The side wall of our crusher is a 31.75 mm plate whose top edge is 1045 above the sole. Ahead of the shaft bearing this edge is free, and rock jammed in the chamber can push it sideways. Design the stiffener that runs along it on the outside, flush with the top.

Measure from the wall's front edge. The stiffener starts there and ends against the cast bearing saddle. The saddle's face leans by 1.2 degrees: it is 721.8 away at the wall's top edge and 722.4 away 31.75 lower, where the face ends in a rounding of 8.

A lifting plate, 25 thick, will stand under the stiffener 5 mm behind the front edge and may push up with 32 kN, 86 mm out from the wall. Keep within 150 mm of the wall. Two per machine, 120 a year, painted, outdoors.

Sideways stiffness decides which way the bar lies. A 139.7 x 31.75 flat laid level has 31.75 × 139.7³ / 12 = 7.2 million mm⁴ against sideways bowing. Stood on edge it would have 0.37 million. Lying flat, it also roofs the lifting plate over its whole reach and takes part of the sling's push.

The thickness of 31.75 uses all of the saddle's face below the wall's top, and the rounding there leaves room for a weld under the end.

S235 flat bar is sawn to length, with no other work. The front end is cut square. The rear end is sawn 1.2 degrees off square, 722.4 long below and 721.8 above, so that it meets the leaning cast face without a wedge-shaped gap under the weld. The section is the same across its width, so one piece fits either wall.

The model, in OpenSCAD:

```openscad
// Front top flange, drawn standing on its long edge: x runs rearward from the wall's front edge,
// y is up in the machine, from the bar's underside, and z runs across its width.

$fn = 96;

T32 = 31.75;
DRAFT = 1.2;
STOCK = 5;
FRAME_H = 1045;
RIB_W = 139.7;
AXIS_Y = 1035;
AXIS_Z = 1125;
EAR_Y = 315;

function slope(run, angle) = run * tan(angle);

SHELF_Z = FRAME_H - T32 - AXIS_Z;
SHELF_Y = EAR_Y + slope(SHELF_Z - STOCK, DRAFT);

module cut_plate(thickness, points) {
    linear_extrude(height = thickness)
        polygon(points);
}

length = AXIS_Y - SHELF_Y;
thickness = T32;
start = 0;
end = -DRAFT;

cut_plate(RIB_W, [
    [0, 0],
    [length, 0],
    [length + slope(thickness, end), thickness],
    [slope(thickness, start), thickness]
]);
```
